Inside a toy quadcopter's belly, one part must roof the battery, carry the circuit board and hold the power socket. Datum: middle of the aircraft, y to the rear, z = 0 at the body's seam.

- **Battery:** 34 mm wide, centred on x = 0, with 0.7 mm of play to each side; its top is at z = -19; keep clear above it up to z = -16.5.
- **Body:** 2 mm screw bosses at (±40, ±23), tops at z = -16.5, and one at (28.2, 41.5), top at z = -31. The belly is 74 mm wide inside, wider at the bosses; its rear wall is at y = 52.
- **Board:** 58 x 68 mm, underside at z = -9.2, held by silicone grommets (4 mm bore, 8.5 mm across, 4.6 mm high) at (±24, ±29), each under a 2 x 6 mm tapping screw with a 7 mm washer head. Leads must pass up to it at both sides.
- **Socket:** 5.2 mm wide, 10.2 mm high, centred on x = 21.4, z = -27.25. Its flange, 1.3 mm proud, lies at y = 42.5 to 44; a rib in the floor holds the lower edge. On the socket's outer side the battery door's latch reaches in to y = 47.3, below z = -20.75; keep clear of it.

Pulling the plug loads the socket with 30 N. Yearly: 50,000.

A flat ABS moulding, 1.4 mm thick, lies on the four bosses at z = -16.5 and so roofs the battery. Two ribs, 2.5 mm high, stiffen it lengthwise. Openings at both sides pass the leads, and two more in the middle save weight.

Four shouldered posts carry the grommets. Each spigot is 4.2 mm high and the grommet 4.6 mm, so the screw stops on plastic and squeezes the rubber by 0.4 mm only. The board stays soft-mounted however hard the screw is driven. The posts are cored from below to avoid sink marks.

For the socket, a notched rib reaches down over the flange's upper edge, and two cheeks stand within 0.06 mm of its sides. A 30 N pull at the end of that fork would bend the plate and open the notch. A deep well beside it therefore runs down to the boss at z = -31, and a fifth screw ties the fork to the floor there. Everything draws vertically, so no slides are needed.

The part in build123d (millimetres):

```python
"""Battery tray."""

import functools
import math
from build123d import *

SIDES = (1, -1)
WALL = 1.4
RIB = 1.0
DRAFT, FINE_DRAFT = 0.7, 0.55
PILOT = 1.6
PASS = 2.3
WELL = 4.6
DOOR_LOW = -38
DOOR_TOP = -16.5
DOOR_TO = 27.5
DOOR_Z = (DOOR_LOW + DOOR_TOP) / 2
LATCH_TIP = 47.3
PACK_WIDE = 34
PLUG_X = 21.4
PLUG_Y = 48
PLUG_WIDE = 5.2
PLUG_HIGH = 10.2
PLUG_LONG = 10
FLANGE_Y = 42.5
FLANGE_THICK = 1.5
FLANGE_HIGH = 1.3
TRAY_Z, TRAY_HALF, TRAY_REAR, TRAY_SCREW = DOOR_TOP, (30, 38), 50, (40, 23)
FORK_SCREW, FORK_SCREW_Z, FORK_LOBE = (PLUG_X + 6.8, 41.5), -31, 10  # it ties the tray's fork to the floor, beside the battery's socket
BOARD_HOLES = (48, 58)
BOARD_THICK = 1.6
BOARD_POST = -10.5
DAMPER_BORE = 4
DAMPER_D = 8.5
DAMPER_LIP = 1.5
DAMPER_SQUEEZE = 0.2
BOARD_Z = BOARD_POST + DAMPER_LIP - DAMPER_SQUEEZE
BOARD_TOP = BOARD_Z + BOARD_THICK
DAMPER_TOP = BOARD_TOP + DAMPER_LIP - DAMPER_SQUEEZE


def tan(degrees):
    return math.tan(math.radians(degrees))


def pin(x, y, d, z0, z1):
    return Solid.make_cylinder(d / 2, abs(z1 - z0), Plane((x, y, min(z0, z1))))


def post(x, y, d, root, tip, draft=DRAFT):
    """A round boss or core pin along z, d across at its tip."""
    return Solid.make_cone(d / 2 + abs(tip - root) * tan(draft), d / 2, abs(tip - root), Plane((x, y, root), (1, 0, 0), (0, 0, tip - root)))


def box(x0, x1, y0, y1, z0, z1):
    return Solid.make_box(abs(x1 - x0), abs(y1 - y0), abs(z1 - z0), Plane((min(x0, x1), min(y0, y1), min(z0, z1))))


def rib(x0, x1, y0, y1, root, tip, draft=DRAFT):
    """A drafted block along z, with these sizes at its tip."""
    grown = 2 * abs(tip - root) * tan(draft)
    with BuildPart() as block:
        with BuildSketch(Plane(((x0 + x1) / 2, (y0 + y1) / 2, root), (1, 0, 0), (0, 0, tip - root))):
            Rectangle(abs(x1 - x0) + grown, abs(y1 - y0) + grown)
        extrude(amount=abs(tip - root), taper=draft)
    return block.solid()


def pilot(x, y, mouth, tip):
    """The drafted hole that a tapping screw cuts into."""
    return post(x, y, PILOT + 0.06 - 2 * abs(tip - mouth) * tan(FINE_DRAFT), mouth, tip, FINE_DRAFT)


def spigot(x, y, d, root, tip):
    """A locating post with a lead-in."""
    return post(x, y, d, root, tip - 0.4).fuse(post(x, y, d - 0.4, tip - 0.4, tip, math.degrees(math.atan(0.5))))


def well_wall(x, y, mouth, seat):
    """The cup round a sunk screw; its outer floor lies at seat."""
    return post(x, y, WELL + 2.4, mouth, seat)


def well_hole(x, y, mouth, seat):
    way = math.copysign(1, seat - mouth)
    return post(x, y, WELL, mouth, seat - way * WALL).fuse(pin(x, y, PASS, seat - way * (WALL + 1), seat + way * 0.5))


def corners(x, y):
    return [(a * x, b * y) for a in SIDES for b in SIDES]


def socket_rib(root, side):
    """One of the two notched ribs that hold the battery's socket by its flange, from above (side 1) or below"""
    tip = DOOR_Z + side * (PLUG_HIGH / 2 + 0.03)
    notch = box(PLUG_X - 2, PLUG_X + 2, FLANGE_Y - 0.05, FLANGE_Y + FLANGE_THICK + 0.05, tip, tip + side * (FLANGE_HIGH + 0.15))
    return rib(PLUG_X - 0.6, PLUG_X + 0.6, PLUG_Y - PLUG_LONG, PLUG_Y - 2, root, tip).cut(notch)


def board_holes():
    return corners(BOARD_HOLES[0] / 2, BOARD_HOLES[1] / 2)


def post_cores():
    """What is cored out under each of the board's posts, and their pilot holes."""
    return ([post(x, y, DAMPER_D - 3.4, TRAY_Z - 0.5, BOARD_POST - WALL) for x, y in board_holes()], [pilot(x, y, DAMPER_TOP, BOARD_POST - WALL) for x, y in board_holes()])


def fork_well():
    return well_hole(*FORK_SCREW, TRAY_Z + WALL + 0.5, FORK_SCREW_Z)


@functools.cache
def make_battery_tray():
    """A flat roof over the pack. It carries the main board on four shouldered posts, and the battery's socket in a fork that is screwed to the floor"""
    x, y = TRAY_HALF
    top, cheek = TRAY_Z + WALL, PLUG_WIDE / 2 + 0.06
    with BuildPart() as tray:
        with BuildSketch(Plane.XY.offset(TRAY_Z)):
            RectangleRounded(2 * x, 2 * y, 2)
            with Locations(((DOOR_TO - PACK_WIDE / 2) / 2, y)):
                RectangleRounded(DOOR_TO + PACK_WIDE / 2, 2 * (TRAY_REAR - y), 3)
            for s in SIDES:
                with Locations((0, s * TRAY_SCREW[1])):
                    SlotCenterToCenter(2 * TRAY_SCREW[0], 8)
            with Locations(FORK_SCREW):
                Circle(FORK_LOBE / 2)
            with Locations((0, -19), (0, 22)):
                RectangleRounded(22, 30, 4, mode=Mode.SUBTRACT)
            with Locations(*corners(*TRAY_SCREW)):
                Circle(PASS / 2, mode=Mode.SUBTRACT)
            with Locations((-x, 0), (x + 4, 0)):  # ways for the camera's and the switch's leads, and for the supply
                RectangleRounded(26, 18, 2, mode=Mode.SUBTRACT)
        extrude(amount=WALL)
        add([post(a, b, DAMPER_D - 0.5, top, BOARD_POST).fuse(spigot(a, b, DAMPER_BORE, BOARD_POST, DAMPER_TOP)) for a, b in board_holes()])
        add([rib(s * 13, s * (13 + RIB), -y + 2, TRAY_REAR - 2, top, top + 2.5) for s in SIDES])
        add([socket_rib(TRAY_Z, 1), *(rib(PLUG_X + s * cheek, PLUG_X + s * (cheek + 0.95), PLUG_Y - PLUG_LONG + 1, LATCH_TIP - 1, TRAY_Z, DOOR_Z + 1, FINE_DRAFT) for s in SIDES)])
        add(well_wall(*FORK_SCREW, TRAY_Z, FORK_SCREW_Z))
        add([*(core for cores in post_cores() for core in cores), fork_well()], mode=Mode.SUBTRACT)
    return tray.part


result = make_battery_tray()
```
